This panel closes the rear of a sliding cargo tray below its deck and carries the handle. Sizes in mm are from the tray's middle line, the panel's outer face and the bed floor.
- The deck's underside is 83 up. Five M6 screws come down through it, 20 ahead of the face, at 0, 290 and 580 either side.
- Two steel runners end 2 ahead of the face. Their top flanges lie from 380 to 466 either side, 78 to 83 up, and their webs reach down to 19.
- Tabs on the side walls also start 2 ahead, with M6 screws 580 either side, 52 up. The walls' inner faces are 598 either side.
- The handle is centred 48 to the left, 49 up. Its M4 screws are 105 left and 14 right, and its 14 mm spigot passes through on the middle line.
- The user may pull the handle with 400 N.
- Rain and dust. 1,000 are needed yearly.

The panel has to hang from the deck and stay flat behind a handle, so it is a 2 mm mild steel angle. A 40 mm flange lies under the deck's edge, clamped by the five deck screws, and the face drops from it to 18 mm above the bed, just low enough to hide the runners' ends. Two more screws tie the face to the side walls' tabs, which steadies its ends lower down. They are 475 mm or more from the handle's screws, too far along a 2 mm sheet to help there: the handle's pull goes up through the bend into the flange, and mostly to the middle deck screw. The 400 N pull has to be tested.

The runners' top flanges occupy the same height as the panel's own flange. It is cut away there over 92 mm, which leaves 3 mm either side of each runner. The spigot's hole is 15 mm, for half a millimetre all round. The panel is 1194 mm long and ends 1 mm short of each wall.

All holes and cut-outs are made in the flat by laser; one bend and powder coating finish it.

The part in OpenSCAD (millimetres):

```openscad
// Fascia. Its origin is on the floor, under the middle of its outer face.

$fn = 96;

WALL_T = 2;
M4_CLEAR = 4.5;
M6_CLEAR = 6.6;
REAR_X = 600;
RUNNER_X = 466;
RUNNER_TOP = 86; // the flange under the deck
DECK_Z = 83;
RELIEF_W = 6;
DECK_SCREW_PITCH = 290;
TRIM_X = REAR_X - WALL_T - 1;
TRIM_W = 40;
TRIM_SCREWS = [for (i = [-2:2]) [DECK_SCREW_PITCH * i, 20]];
FASCIA_BOTTOM = 18;
FASCIA_SCREW_X = 2 * DECK_SCREW_PITCH;
FASCIA_SCREW_Z = 52;
BUTTON_X = 48;
HANDLE_X = -BUTTON_X;
HANDLE_Z = 49;
HANDLE_SCREW_XS = [-57, 62];
SPIGOT_D = 14;
SIDES = [-1, 1];
eps = 0.01;

// Points of an arc about the centre of the bend
function bend(r, from, to, steps = 24) = [
    for (i = [0:steps])
        let (a = from + (to - from) * i / steps)
        [2 * WALL_T + r * cos(a), DECK_Z - 2 * WALL_T + r * sin(a)]
];

// Cutters for round holes in the upright wall
module holes(d, places) {
    for (p = places)
        translate([p[0], -eps, p[1]])
            rotate([-90, 0, 0])
                cylinder(d = d, h = WALL_T + 2 * eps);
}

// Folded sheet, with a bend of inner radius WALL_T
module sheet() {
    rotate([90, 0, 90])
        linear_extrude(2 * TRIM_X, center = true)
            polygon(concat(
                [[TRIM_W, DECK_Z]],
                bend(2 * WALL_T, 90, 180),
                [[0, FASCIA_BOTTOM], [WALL_T, FASCIA_BOTTOM]],
                bend(WALL_T, 180, 90),
                [[TRIM_W, DECK_Z - WALL_T]]
            ));
}

// for the runners' ends
module reliefs() {
    for (s = SIDES)
        translate([s * (RUNNER_X - RUNNER_TOP / 2), 0, DECK_Z])
            cube([RUNNER_TOP + RELIEF_W, 2 * (TRIM_W + eps), 5 * WALL_T], center = true);
}

difference() {
    sheet();
    reliefs();
    holes(M6_CLEAR, [for (s = SIDES) [s * FASCIA_SCREW_X, FASCIA_SCREW_Z]]);
    holes(M4_CLEAR, [for (x = HANDLE_SCREW_XS) [HANDLE_X + x, HANDLE_Z]]);
    holes(SPIGOT_D + 1, [[0, HANDLE_Z]]);
    for (p = TRIM_SCREWS)
        translate([p[0], p[1], DECK_Z - WALL_T - eps])
            cylinder(d = M6_CLEAR, h = WALL_T + 2 * eps);
}
```
